This is the chassis plate of a wooden toy car kit; everything bolts or sticks to it. We need 100,000 a year. Datum: front axle line x = 0, centreline y = 0, mm.

- Four axle brackets underneath, feet 10 long and reaching y = ±24, each on two M2 screws at x = 0 or 82, ±2.5, y = ±21.4.
- Rear axle 4.3 below the underside, with a gear 25.2 across and 2 thick at y = 15.5, side play ±0.5. The motor axis is 8.95 above the top. The gears run at centres from 15.9 to 16.5, ideally 16.25.
- Motor cradle, foot 40 x 27 centred on (82, -4.5): 2.2 screws at (68, -2.5) and (96, -2.5), 2.5 pegs at (66, 4.5) and (98, -12.5).
- Cell holder on a 48 x 24 pad centred on (30.7, 0), pressed with up to 100 N.
- Wire tags at (-2, ±7.3), just above the top, need access from below.

Stay within y = ±29 and x = -23 to 105.

The gear centres fix the thickness: 16.25 - 8.95 - 4.3 = 3 mm, and the allowed range leaves -0.35 and +0.25. I use 3 mm plywood, whose crossed plies resist splitting at the screw holes, and laser it in one flat program.

The plate is 120 x 50, which covers the bracket feet with 1 mm to spare and the cradle's foot at the rear. Under the holder it narrows to 35. With 100 N spread over the pad and supports at 0 and 82, the moment is about 1,360 N mm, or 26 MPa at the waist. The face grain must run lengthwise: in three equal plies the outer two then see about 27 MPa, and birch or maple breaks near 100. Crosswise, only the core ply would carry the load, with a ninth of the section modulus, and at over 230 MPa it would break.

The gear's chord at the underside is 23.7, so its slot is 25 x 4.5; with side play, 0.75 remains beside the gear. A 12 x 22 window lies under the wire tags, so that fingers reach them from below. Holes are 2.2 for M2, 2.6 for the cradle's screws and 2.7 for its pegs. The corners are cut off.

CAD program (CadQuery, mm):

```python
"""Deck."""

import cadquery as cq

WHEELBASE = 82
DECK_L, DECK_W, DECK_T = 120, 50, 3  # the sheet is bought sanded to within 0.1, since it spaces the gears
DECK_FRONT = -17
NOSE_CHAMFER, TAIL_CHAMFER = 2, (2, 7)
WAIST_W, WAIST_FROM, WAIST_TO = 35, 15.5, 59.5
WAIST_STEP = 2.5
FRONT_SHOULDER, REAR_SHOULDER = 3, 6
WINDOW_L, WINDOW_W, WINDOW_X = 12, 22, -4.5
GEAR_SLOT_L, GEAR_SLOT_W, GEAR_Y = 25, 4.5, 15.5
SCREW_PITCH, SCREW_Y, SCREW_HOLE = 5, 21.4, 2.2  # clearance for M2
CRADLE_Y = -4.5
BOSSES = [(-14, 2), (14, 2)]
FOOT_CLEARANCE = 2.6
PEG_HOLE = 2.7
PEGS = [(-16, 9), (16, -8)]
CORNERS = [(x, side) for x in (0, WHEELBASE) for side in (-1, 1)]
SCREWS = [(x + end * SCREW_PITCH / 2, side * SCREW_Y) for x, side in CORNERS for end in (-1, 1)]
CRADLE_SCREWS = [(WHEELBASE + x, CRADLE_Y + y) for x, y in BOSSES]
CRADLE_PEGS = [(WHEELBASE + x, CRADLE_Y + y) for x, y in PEGS]


def deck_outline():
    edge, waist, tail = DECK_W / 2, WAIST_W / 2, DECK_FRONT + DECK_L
    front_step, rear_step = WAIST_FROM - WAIST_STEP, WAIST_TO + WAIST_STEP
    half = [(DECK_FRONT, edge - NOSE_CHAMFER), (DECK_FRONT + NOSE_CHAMFER, edge),
            (front_step - FRONT_SHOULDER, edge), (front_step, edge - FRONT_SHOULDER), (front_step, waist + WAIST_STEP), (WAIST_FROM, waist),
            (WAIST_TO, waist), (rear_step, waist + WAIST_STEP), (rear_step, edge - WAIST_STEP), (rear_step + REAR_SHOULDER, edge),
            (tail - TAIL_CHAMFER[0], edge), (tail, edge - TAIL_CHAMFER[1])]
    return [(x, -y) for x, y in half] + half[::-1]


result = (
    cq.Workplane("XY")
    .polyline(deck_outline()).close()
    .moveTo(WINDOW_X, 0).rect(WINDOW_L, WINDOW_W)
    .moveTo(WHEELBASE, GEAR_Y).rect(GEAR_SLOT_L, GEAR_SLOT_W)
    .pushPoints(SCREWS).circle(SCREW_HOLE / 2)
    .pushPoints(CRADLE_SCREWS).circle(FOOT_CLEARANCE / 2)
    .pushPoints(CRADLE_PEGS).circle(PEG_HOLE / 2)
    .extrude(DECK_T)
)
```
